Close the underside and lower front of a desktop machine's base, and carry 3.5 kg of electrics; 300 a year. Measure x from the centre line, y from the front face. The base is 680 wide and 568 deep; the console starts 58 above the underside. In front, a 2 mm end plate closes each side within that width.

Side rails take M4 at x ±322, y 150, 310, 460, and M8 feet at y 95, 515. Hole centres (x, y), M4 for drives and earths, M3 for the rest:
- Drives: -281 and -169, at y 125, 220, 315, 410.
- Card: -50 ±45, 170 ±75. Board: -30 ±65, 335 ±45.
- Safety relay: 20, 190 ±56. Contactors: 65, 148 ±35 and 232 ±35.
- Valve: -20 ±14, 480. Ejector: -70 ±14, 430.
- Supply tray: (225, 314), (267 and 135, 130 and 410).
- Earths: (275, 480), (-215, 475).

In front, 25 up: a 19 mm button at x 89, a 19 mm buzzer at 166, a 28 x 22 rocker at 237, a nine-pin socket at -257. A rear fan draws air through.

The pan has to be floor, front panel and mounting plate at once, so I make it from one 2 mm steel sheet with a single bend of 2 mm inside radius. Laser cutting needs no press tool; the holes for studs and standoffs are drilled. The sheet is 676 wide, which leaves 2 mm at each side for the end plates in front.

Drives, relays, air units and earths stand on pressed-in studs, and the boards and tray on pressed-in standoffs, so the underside needs no loose nuts. Those holes and the earth points are masked when the pan is powder-coated.

The fan sits at the back, so the air should enter at the front. Two rows of 13 slots, 26 x 4 mm, lie 40 mm behind the front face and give about 2,600 mm² of inlet. Rim and vents are chamfered 0.25 mm below, where hands lift the pan; the program draws these edges square.

The part in FreeCAD (millimetres):

```python
"""Floor pan. Its front face lies at y = -330 and its underside at z = 0; FLOOR_Z, NOSE_Z and FASCIA_Z are heights above the bench."""

import math
import FreeCAD as App
import Part
from FreeCAD import Vector

CLEAR = {3: 3.4, 4: 4.5, 5: 5.5, 6: 6.6, 8: 9}
HALF_W = 340
REAR_Y = 238
FLOOR_Z, PANEL_T = 19, 2
FOOT_X = 322
FOOT_YS = (-235, 185)
PAN_SCREW_YS = (-180, -20, 130)
PAN_W, PAN_FRONT_Y, PAN_BEND_R = HALF_W - PANEL_T, -330, 2
PAN_VENTS, PAN_VENT_Y, VENT_L, VENT_W, VENT_PITCH = 13, -290, 26, 4, 10
NOSE_Z = 77
BUTTON_HOLE = 19.5
FASCIA_Z, RESET_X, BUZZER_X, ROCKER_X, SOCKET_X = 44, 89, 166, 237, -257
ROCKER_HOLE = (28, 22)  # KCD4 rocker
SOCKET_HOLE = (20, 11.4)
SOCKET_PITCH = 25
Y_X = 155
TRAY_SCREWS, TRAY_RESTS = [(225, -16), (267, -200), (267, 80)], [(135, -200), (135, 80)]  # three points take screws, two only support the tray
DRIVES, DRIVE_HOLES = [(-225, y) for y in (-205, -110, -15, 80)], [(-56, 0), (56, 0)]
RELAYS = [(65, -182), (65, -98)]
RELAY_HOLES = [(0, -35), (0, 35)]
SAFETY = (20, -140)
SAFETY_HOLES = [(0, -56), (0, 56)]
CARD = (-50, -160)
CARD_HOLES = [(x, y) for x in (-45, 45) for y in (-75, 75)]
BOARD = (-30, 5)
BOARD_HOLES = [(x, y) for x in (-65, 65) for y in (-45, 45)]
STANDOFF_D = 4.2
VALVE, EJECTOR, AIR_HOLES = (-20, 150), (-70, 100), [(-14, 0), (14, 0)]
EARTH = (275, 150)
HEAD_EARTH = (-215, 145)
UP = Vector(0, 0, 1)
FRONT = Vector(0, -1, 0)


def grid(xs, ys, z):
    return [Vector(x, y, z) for x in xs for y in ys]


def level(points, z, shift=(0, 0)):
    return [Vector(x + shift[0], y + shift[1], z) for x, y in points]


def pair(size):
    return (-size, size)


def row(count, pitch):
    return [(k - (count - 1) / 2) * pitch for k in range(count)]


def drill(way, points, d, depth):
    """Holes whose mouths lie at the points and look along way."""
    return [Part.makeCylinder(d / 2, depth, p, way * -1) for p in points]


def bent_section(x, front, rear, top, t, radius):
    """Sheet of thickness t, down the front and back along the floor, with a bend of that inside radius."""
    outer = radius + t
    cy, cz = front + outer, outer

    def at(y, z):
        return Vector(x, y, z)

    def bend(r):
        k = r * math.sqrt(0.5)
        return at(cy - k, cz - k)

    return Part.Face(Part.Wire([
        Part.makeLine(at(front, top), at(front, cz)),
        Part.Arc(at(front, cz), bend(outer), at(cy, 0)).toShape(),
        Part.makeLine(at(cy, 0), at(rear, 0)),
        Part.makeLine(at(rear, 0), at(rear, t)),
        Part.makeLine(at(rear, t), at(cy, t)),
        Part.Arc(at(cy, t), bend(radius), at(front + t, cz)).toShape(),
        Part.makeLine(at(front + t, cz), at(front + t, top)),
        Part.makeLine(at(front + t, top), at(front, top)),
    ]))


def vent(x, y):
    r, h = VENT_W / 2, (VENT_L - VENT_W) / 2
    slot = Part.Wire([
        Part.makeLine(Vector(x + r, y - h, 0), Vector(x + r, y + h, 0)),
        Part.Arc(Vector(x + r, y + h, 0), Vector(x, y + h + r, 0), Vector(x - r, y + h, 0)).toShape(),
        Part.makeLine(Vector(x - r, y + h, 0), Vector(x - r, y - h, 0)),
        Part.Arc(Vector(x - r, y - h, 0), Vector(x, y - h - r, 0), Vector(x + r, y - h, 0)).toShape(),
    ])
    return Part.Face(slot).extrude(UP * PANEL_T)


def front_window(x, z, size):
    w, h = size
    return Part.makeBox(w, PANEL_T, h, Vector(x - w / 2, PAN_FRONT_Y, z - h / 2))


def spread(places, holes, z):
    return [p for place in places for p in level(holes, z, place)]


def relay_holes(z):
    return spread(RELAYS, RELAY_HOLES, z) + level(SAFETY_HOLES, z, SAFETY)


def pan_studs(z):
    """Where the self-clinching studs stand, by thread."""
    return {4: spread(DRIVES, DRIVE_HOLES, z) + level([EARTH, HEAD_EARTH], z), 3: relay_holes(z) + spread((VALVE, EJECTOR), AIR_HOLES, z)}


def pan_standoffs(z):
    return level(CARD_HOLES, z, CARD) + level(BOARD_HOLES, z, BOARD) + level(TRAY_SCREWS + TRAY_RESTS, z)


section = bent_section(-PAN_W, PAN_FRONT_Y, REAR_Y, NOSE_Z - FLOOR_Z, PANEL_T, PAN_BEND_R)
pan = section.extrude(Vector(2 * PAN_W, 0, 0))

holes = drill(UP, grid(pair(FOOT_X), FOOT_YS, PANEL_T), CLEAR[8], PANEL_T)
holes += drill(UP, grid(pair(FOOT_X), PAN_SCREW_YS, PANEL_T), CLEAR[4], PANEL_T)
for m, points in pan_studs(PANEL_T).items():
    holes += drill(UP, points, m, PANEL_T)
holes += drill(UP, pan_standoffs(PANEL_T), STANDOFF_D, PANEL_T)
holes += [vent(x + dx, PAN_VENT_Y) for x in pair(Y_X) for dx in row(PAN_VENTS, VENT_PITCH)]

z = FASCIA_Z - FLOOR_Z
holes += drill(FRONT, [Vector(x, PAN_FRONT_Y, z) for x in (RESET_X, BUZZER_X)], BUTTON_HOLE, PANEL_T)
holes.append(front_window(ROCKER_X, z, ROCKER_HOLE))
socket = front_window(SOCKET_X, z, SOCKET_HOLE)
holes.append(socket.makeFillet(2, [e for e in socket.Edges if abs(e.Length - PANEL_T) < 0.01]))
holes += drill(FRONT, [Vector(SOCKET_X + dx, PAN_FRONT_Y, z) for dx in pair(SOCKET_PITCH / 2)], 3.2, PANEL_T)

result = pan.cut(holes)
Part.show(result)
```
